This houses a bench pH meter and carries its arm; 20 a year, with buffer spills. Datum: bench under its middle, x right, y rear, z up.

Top: 143.6×173.6×3, underside z 21.5, bears 100 N. Its frame presses foam onto z 18.5; the frame's rib, 138.6×168.6 outside, reaches down to z 15.5. Frame posts, 6 across, end at z 4.7: y −81.2, x ±19, ±58; y 81.2, x −61, −12, 36; x −66.2, y −36, 11, 59; x 66.2, y −36, 20, 75.

Boards screw down at (−41.5±17, 2±30), (−20.5, 70), (23.5, 50), z 7.1; display (±37.5, −55.5±15.5), z 11.1; motor bridge (0, 12±20), z 14.3. The motor, 24.4 across at (0, 12), reaches down to z 2.0; the display's trimmer, 6.5 square at (−6, −48.7), to z 2.2. Four rubber feet, 10×1.5, go underneath.

Right: five 3.4 mm keys, middle y −63.5, pitch 5.5, z 6.5, push an upright board, 35×16×1.6, face x 66.4.

Rear, y 90: BNC (x −50, z 10), D-sub (54, 11.5), arm foot's M3 screws (±28, 10), tongue 8×1.6×8.

Left, z 10: M8 jack y 73, rocker 13.5×8.5 y 46.

Twenty a year and this many mounting points call for one PETG print, open side up. A 0.8 mm joint round the top and 2.4 mm walls make it 150 x 180 mm outside; the floor is 2 mm.

The foam's ledge is 3 mm wide and slopes at 45 degrees underneath, so it prints without support. Flat ears, 18 mm across and 1.6 thick, hold the corners down on the printer's bed. Bosses with 1.9 mm pilots take 2.2 mm tapping screws. The frame's posts are screwed from below, with the heads sunk into the floor. Four 6 mm pillars carry the top away from its edges, against the 100 N.

The wall is thickened to 4.4 mm at the keys, which guides them better. Behind them, two grooved piers and a kerb take the push on the key board. At the arm's foot, bosses give the rear wall 8.4 mm of depth for M3 inserts, and gussets tie them to the floor.

The model, in FreeCAD:

```python
"""Case."""

import math

import FreeCAD as App
import Part
from FreeCAD import Vector

LEAD_IN = 0.4  # chamfer at bores, pockets and spigots
CASE_W, CASE_D, CASE_H = 150, 180, 24
LIFT = 0.5  # the rubber feet stand this far out of the floor
WALL = 2.4
FLOOR = 2
EAR_D, EAR_T, EAR_GRID = 18, 1.6, (143, 172)  # flat ears at the corners
RIB_PITCH, FLUTE_W, FLUTE_DEPTH = 5.3, 4.5, 0.1  # shallow flutes leave ribs on the front and side walls
RIBS_FRONT, RIBS_SIDE = 27, 33
RUBBER_D, RUBBER_H, RUBBER_GRID = 10, 1.5, (139, 169)
TOP_T = 3
GASKET_GAP = 1.4
FRAME_T = 1.6
FRAME_H = 6
LEDGE_W = 3
FLOOR_Z, RIM_Z = LIFT + FLOOR, LIFT + CASE_H
TOP_Z = RIM_Z - TOP_T
LEDGE_Z = TOP_Z - FRAME_T - GASKET_GAP
BRACE_Z = TOP_Z - FRAME_H - 0.6  # what stands by the walls ends under the frame's rib
ROOM_W, ROOM_D = CASE_W - 2 * WALL, CASE_D - 2 * WALL
MOUTH_W, MOUTH_D = ROOM_W - 2 * LEDGE_W, ROOM_D - 2 * LEDGE_W
PILLAR_D, PILLARS = 6, [(-15, -6), (15, -6), (-17, -34), (17, -34)]  # carry the top by the beaker and by the window
BOSS_D, POST_D, PILOT, PILOT_DEPTH, SCREW_HOLE = 6, 4.8, 1.9, 5.6, 2.7  # for 2.2 mm tapping screws
POST_INSET = 3.4  # from the ledge's edge to the frame's posts
POST_X, POST_Y = MOUTH_W / 2 - POST_INSET, MOUTH_D / 2 - POST_INSET
TOP_POSTS = [*[(x, -POST_Y) for x in (-58, -19, 19, 58)], *[(x, POST_Y) for x in (-61, -12, 36)],  # between ports and keys
             *[(-POST_X, y) for y in (-36, 11, 59)], *[(POST_X, y) for y in (-36, 20, 75)]]
POST_SEAT_D, HEAD_BORE, HEAD_SINK = 10, 4.8, 2.2  # the posts are screwed from below
POST_Z = LIFT + HEAD_SINK + FLOOR
WINDOW_Y = -55.5
LCD_HOLES = (75, 31)
LCD_Z = 12.7  # its board's upper face; the bezel stays 1.2 under the top
TRIMMER_AT, TRIMMER_W, TRIMMER_WELL = (-6, 6.8), 6.5, 0.8  # the contrast trimmer dips into the floor
STIR_Y = 12
MOTOR_D = 24.4
MOTOR_Z, MOTOR_WELL = 14.3, 0.8  # the can's face; its back dips into the floor
BRIDGE_SPAN = 40
KEYS, KEY_PITCH, KEY_Y, KEY_Z = 5, 5.5, -63.5, 6.5
KEY_HOLE = 3.7
KEY_FLANGE_T = 1.2
KEY_GUIDE = 2
KEY_PLAY = 0.5
SWITCH_H = 2.5
KEY_OFFSETS = [(k - (KEYS - 1) / 2) * KEY_PITCH for k in range(KEYS)]
KEY_X = ROOM_W / 2 - KEY_GUIDE - KEY_FLANGE_T  # the keys' inner ends
KEY_BOARD_X = KEY_X - KEY_PLAY - SWITCH_H  # the key board's switch side
PCB_T = 1.6
PCB_Z = 7.1
MAIN_AT = (-41.5, 2)
MAIN_HOLES = [(x, y) for x in (-17, 17) for y in (-30, 30)]
AMP_AT = (1.5, 60)
AMP_HOLES = [(-22, 10), (22, -10)]
KEY_BOARD_SIZE, GROOVE_LAP, GROOVE_PLAY, PIER_WALL = (35, 16), 2.8, 0.3, 2.5  # it stands in the grooves of two piers
PORT_Z = 10
BNC_X = -50
BNC_HOLE = 9.9
BNC_FLAT = 4.2
JACK_Y = 73
JACK_HOLE = 8.4
NUT_ROOM, NUT_RELIEF = (15, 14), 2  # for the spanner on the nuts of both sockets
ROCKER_Y, ROCKER_CUT, ROCKER_PANEL = 46, (13.7, 8.7), 2  # snap-in cut-out in the left wall
DSUB_X, DSUB_Z = 54, 11.5
DSUB_POSTS = 25
DSUB_CUT = (19.6, 11)
FLANGE_W = 66
FOOT_SCREWS = (-28, 28)
TONGUE = (8, 1.6, 8)
INSERT_D = 4
INSERT_L = 6
INSERT_BOSS = (9, 6)
GUSSET_T, GUSSET_L, GUSSET_TAIL, GUSSET_H = 2, 9, 25, 2  # brace the inserts' bosses against the floor


def rear_wall(x, z):
    """On the rear wall's outside: z points out of it, y down."""
    return App.Placement(Vector(x, CASE_D / 2, z), App.Rotation(Vector(1, 0, 0), -90))


def left_wall(y):
    """On the left wall's outside: z points out of it, y down."""
    return App.Placement(Vector(-CASE_W / 2, y, PORT_Z),
                         App.Rotation(Vector(0, 1, 0), Vector(0, 0, -1), Vector(-1, 0, 0)))


def pin_row(ways, pitch):
    return [(k - (ways - 1) / 2) * pitch for k in range(ways)]


def grid(w, d):
    return [(x, y) for x in pin_row(2, w) for y in pin_row(2, d)]


def block(w, d, h, x, y, z):
    """Box centred on x and y that stands on z."""
    return Part.makeBox(w, d, h, Vector(x - w / 2, y - d / 2, z))


def rod(d, h, x, y, z):
    """Upright cylinder that stands on z."""
    return Part.makeCylinder(d / 2, h, Vector(x, y, z))


def polygon(points):
    return Part.makePolygon(points + points[:1])


def rectangle(w, d, z):
    return polygon([Vector(-w / 2, -d / 2, z), Vector(w / 2, -d / 2, z), Vector(w / 2, d / 2, z), Vector(-w / 2, d / 2, z)])


def pilot_hole(d, depth):
    """Hole down from the origin, with a lead-in."""
    return Part.makeCylinder(d / 2, depth - LEAD_IN, Vector(0, 0, -depth)).fuse(
        Part.makeCone(d / 2, d / 2 + LEAD_IN, LEAD_IN, Vector(0, 0, -LEAD_IN)))


def placed(shape, placement):
    return shape.transformed(placement.toMatrix())


def fluted(start, end, flutes):
    """Edges of one side of the outline, which runs counterclockwise."""
    along = (end - start).normalize()
    inwards = Vector(-along.y, along.x, 0)
    middle = (start + end) * 0.5
    edges, last = [], start
    for t in pin_row(flutes, RIB_PITCH):
        a = middle + along * (t - FLUTE_W / 2)
        b = middle + along * (t + FLUTE_W / 2)
        deepest = middle + along * t + inwards * FLUTE_DEPTH
        edges += [Part.makeLine(last, a), Part.Arc(a, deepest, b).toShape()]
        last = b
    return edges + [Part.makeLine(last, end)]


ROCKER, JACK = left_wall(ROCKER_Y), left_wall(JACK_Y)
BNC, DSUB = rear_wall(BNC_X, PORT_Z), rear_wall(DSUB_X, DSUB_Z)

board_bosses = [(at[0] + x, at[1] + y) for at, holes in ((MAIN_AT, MAIN_HOLES), (AMP_AT, AMP_HOLES)) for x, y in holes]
bridge_bosses = [(0, STIR_Y + y) for y in pin_row(2, BRIDGE_SPAN)]
display_posts = [(x, WINDOW_Y + y) for x, y in grid(*LCD_HOLES)]

# ribbed outline
front_left, front_right = Vector(-CASE_W / 2, -CASE_D / 2, LIFT), Vector(CASE_W / 2, -CASE_D / 2, LIFT)
rear_left, rear_right = Vector(-CASE_W / 2, CASE_D / 2, LIFT), Vector(CASE_W / 2, CASE_D / 2, LIFT)
outline = Part.Wire(fluted(front_left, front_right, RIBS_FRONT)
                    + fluted(front_right, rear_right, RIBS_SIDE)
                    + [Part.makeLine(rear_right, rear_left)]
                    + fluted(rear_left, front_left, RIBS_SIDE))
case = Part.Face(outline).extrude(Vector(0, 0, CASE_H))
# plain lands for the power switch and jack
case = case.fuse([block(WALL, 3 * RIB_PITCH, CASE_H, (WALL - CASE_W) / 2, y, LIFT) for y in (ROCKER_Y, JACK_Y)]).removeSplitter()
case = case.cut(block(ROOM_W, ROOM_D, CASE_H, 0, 0, FLOOR_Z))
case = case.fuse([rod(EAR_D, EAR_T, x, y, LIFT) for x, y in grid(*EAR_GRID)]).removeSplitter()

# ledge for the gasket, sloped below, so that it prints without support
slope_z = LEDGE_Z - LEAD_IN - LEDGE_W
ledge = block(ROOM_W + 2, ROOM_D + 2, LEDGE_W + LEAD_IN, 0, 0, slope_z)
ledge = ledge.cut(block(MOUTH_W, MOUTH_D, LEAD_IN, 0, 0, LEDGE_Z - LEAD_IN))
ledge = ledge.cut(Part.makeLoft([rectangle(ROOM_W, ROOM_D, slope_z), rectangle(MOUTH_W, MOUTH_D, LEDGE_Z - LEAD_IN)], True, True))
case = case.fuse(ledge).removeSplitter()

# bosses for the boards, the motor bridge and the display
bosses, pilots = [], []
for places, top, d in ((board_bosses, PCB_Z, BOSS_D), (bridge_bosses, MOTOR_Z, BOSS_D), (display_posts, LCD_Z - PCB_T, POST_D)):
    for x, y in places:
        bosses.append(rod(d, top - FLOOR_Z, x, y, FLOOR_Z))
        pilots.append(pilot_hole(PILOT, PILOT_DEPTH).translated(Vector(x, y, top)))
case = case.fuse(bosses).cut(pilots)
pillars = [rod(PILLAR_D, TOP_Z - FLOOR_Z, x, y, FLOOR_Z) for x, y in PILLARS]
seats = [rod(POST_SEAT_D, POST_Z - FLOOR_Z, x, y, FLOOR_Z) for x, y in TOP_POSTS]  # seats of the frame's posts
case = case.fuse(pillars + seats).removeSplitter()
case = case.cut([rod(SCREW_HOLE, POST_Z - LIFT, x, y, LIFT) for x, y in TOP_POSTS])
case = case.cut([rod(HEAD_BORE, HEAD_SINK, x, y, LIFT) for x, y in TOP_POSTS])
case = case.cut([
    # well for the motor
    rod(MOTOR_D + 1, MOTOR_WELL, 0, STIR_Y, FLOOR_Z - MOTOR_WELL),
    # well for the display's trimmer
    block(TRIMMER_W + 2, TRIMMER_W + 2, TRIMMER_WELL, TRIMMER_AT[0], WINDOW_Y + TRIMMER_AT[1], FLOOR_Z - TRIMMER_WELL),
    # seats of the rubber feet
    *[rod(RUBBER_D + 0.4, RUBBER_H - LIFT, x, y, LIFT) for x, y in grid(*RUBBER_GRID)],
])

# key guide, and two grooved piers and a kerb that take the keys' push on the key board
back = KEY_BOARD_X - PCB_T
wide, high = PCB_T + GROOVE_PLAY, BRACE_Z - FLOOR_Z
pier_l = ROOM_W / 2 - back + PIER_WALL
case = case.fuse([
    block(KEY_GUIDE, KEY_BOARD_SIZE[0], 2 * (KEY_Z - FLOOR_Z), (ROOM_W - KEY_GUIDE) / 2, KEY_Y, FLOOR_Z),
    *[block(pier_l, GROOVE_LAP + PIER_WALL, high, (ROOM_W - pier_l) / 2, KEY_Y + y, FLOOR_Z)
      for y in pin_row(2, KEY_BOARD_SIZE[0] + PIER_WALL - GROOVE_LAP)],
    block(2, KEY_BOARD_SIZE[0], 1.4, back - 1, KEY_Y, FLOOR_Z),
]).removeSplitter()
groove_l = KEY_BOARD_SIZE[0] + GROOVE_PLAY
groove = polygon([Vector(back + x, KEY_Y - groove_l / 2, FLOOR_Z + z) for x, z in (
    (0, 0), (wide, 0), (wide, high - LEAD_IN), (wide + LEAD_IN, high), (-LEAD_IN, high), (0, high - LEAD_IN))])
case = case.cut(Part.Face(groove).extrude(Vector(0, groove_l, 0)))
case = case.cut([Part.makeCylinder(KEY_HOLE / 2, KEY_GUIDE + WALL, Vector(KEY_X + KEY_FLANGE_T, KEY_Y + y, KEY_Z), Vector(1, 0, 0))
                 for y in KEY_OFFSETS])

# pad, bosses, gussets, groove and insert holes for the arm's foot
foot = [block(FLANGE_W, LEDGE_W, LEDGE_Z - FLOOR_Z, 0, (ROOM_D - LEDGE_W) / 2, FLOOR_Z)]
for x in FOOT_SCREWS:
    foot.append(block(*INSERT_BOSS, BRACE_Z - FLOOR_Z, x, (ROOM_D - INSERT_BOSS[1]) / 2, FLOOR_Z))
    gusset = polygon([Vector(x - GUSSET_T / 2, ROOM_D / 2 - INSERT_BOSS[1] + y, FLOOR_Z + z) for y, z in (
        (0, 0), (0, BRACE_Z - FLOOR_Z), (-GUSSET_L, GUSSET_H), (-GUSSET_TAIL, GUSSET_H), (-GUSSET_TAIL, 0))])
    foot.append(Part.Face(gusset).extrude(Vector(GUSSET_T, 0, 0)))
case = case.fuse(foot).removeSplitter()
tongue_t = TONGUE[1] + 0.2
case = case.cut(block(TONGUE[0] + 0.4, tongue_t, TONGUE[2] + 0.4, 0, (CASE_D - tongue_t) / 2, LIFT))
case = case.cut([placed(pilot_hole(INSERT_D, INSERT_L + 1), rear_wall(x, PORT_Z)) for x in FOOT_SCREWS])

# ports: BNC and D-sub in the rear wall, power jack and switch in the left one
depth = WALL + LEDGE_W
flat_x = math.sqrt((BNC_HOLE / 2) ** 2 - BNC_FLAT ** 2)
flat_a, flat_b = Vector(-flat_x, -BNC_FLAT, -depth), Vector(flat_x, -BNC_FLAT, -depth)
bnc_outline = Part.Wire([Part.makeLine(flat_a, flat_b), Part.Arc(flat_b, Vector(0, BNC_HOLE / 2, -depth), flat_a).toShape()])
case = case.cut([
    placed(Part.Face(bnc_outline).extrude(Vector(0, 0, depth)), BNC),
    placed(rod(JACK_HOLE, depth, 0, 0, -depth), JACK),
    placed(block(*DSUB_CUT, depth, 0, 0, -depth), DSUB),
    *[placed(rod(3.2, depth, x, 0, -depth), DSUB) for x in pin_row(2, DSUB_POSTS)],
    placed(block(*ROCKER_CUT, depth, 0, 0, -depth), ROCKER),
])
# the wall is thinned for the switch's catches
case = case.cut(placed(block(ROCKER_CUT[0] + 4, ROCKER_CUT[1], WALL - ROCKER_PANEL, 0, 0, -WALL), ROCKER))
# the ledge's slope gives way to the nuts
case = case.cut([placed(block(*NUT_ROOM, NUT_RELIEF, 0, 0, -WALL - NUT_RELIEF), port) for port in (BNC, JACK)])

result = case.removeSplitter()
Part.show(result)
```
